A 7 kg oven door stands and turns on this part at its lower corner. Heights are from the upper face of the hinge plate, on the pivot axis.

1. The door has a brass bush of 7.96 mm bore. Its flange, 13 mm across, faces down at height 2, and the bore reaches up to height 15.
2. The door rests its weight on the part through that flange. With a hand on the handle this makes 130 N down, and 100 N sideways in the bush.
3. The hinge plate is 3.04 mm thick, with a 5.5 mm hole on the axis; an M5 x 10 screw comes up through it. Thread locker that a key can undo secures the screw, as the turning door drags on the part.
4. The door swings through 203 degrees by hand. The part enters the bush from below, once the door's upper corner is held.
5. Spilt water and alcohol reach it.
6. Quantity: 2,000 a year.

Weight and side load go to different faces, so I turn a stepped pin. A 12 mm collar, 2 mm high, carries the bush's flange. Above it a 7.88 mm journal fills the bore with 0.08 mm of play, parallel up to height 15. One more millimetre tapers to 5.88 mm and leads the pin into the bush.

The M5 thread comes from below. The screw passes 3.04 mm of plate and enters 7.0 mm, so I tap 8.5 mm deep. That leaves a ring of 7.88 over 5 mm at the journal's root. With 100 N acting about 6.5 mm up, its stress is 650 / 40 = 16 MPa, so the hollow costs nothing that matters.

Stainless 303 cuts cleanly on a bar lathe and resists the spills. The part is tumbled and passivated.

The part in CadQuery (millimetres):

```python
"""Lower pivot."""

import math
import cadquery as cq

M5_D, M5_PITCH, M5_DRILL = 5, 0.8, 4.2
EDGE = 0.3
DRILL_POINT = 140
FOOT_H = 25
AXIS_Z = 235
DOOR_H = 414
PIVOT_D = 8
PIVOT_COLLAR = 12
LOWER_PIVOT_L = 16
PIVOT_TAP = 8.5
BUSH_FLANGE = 1
JOURNAL_D = PIVOT_D - 0.12  # a bush closes by 0.04 as it is pressed in


def point_length(d, angle=DRILL_POINT):
    return d / 2 / math.tan(math.radians(angle / 2))


def tap_drill_depth(pitch, depth):
    return depth + math.ceil(4 * pitch) / 2


def turn(*profile):
    """Revolves corners given as (diameter, z) about z."""
    return cq.Workplane("XZ").polyline([(d / 2, z) for d, z in profile]).close().revolve(360, (0, 0), (0, 1))


def tap(d, pitch, drill, depth):
    """A blind tapped hole, countersunk, with at least two pitches of drilled hole under the thread."""
    drilled = tap_drill_depth(pitch, depth)
    return turn(
        (0, 0),
        (d + 2 * EDGE, 0),
        (d, EDGE),
        (d, depth),
        (drill, depth),
        (drill, drilled),
        (0, drilled + point_length(drill)),
    )


collar, d = AXIS_Z - DOOR_H / 2 - BUSH_FLANGE - FOOT_H, JOURNAL_D
pivot = turn(
    (0, 0),
    (PIVOT_COLLAR, 0),
    (PIVOT_COLLAR, collar),
    (d, collar),
    (d, LOWER_PIVOT_L - 1),
    (d - 2, LOWER_PIVOT_L),
    (0, LOWER_PIVOT_L),
).cut(tap(M5_D, M5_PITCH, M5_DRILL, PIVOT_TAP))

result = pivot
```
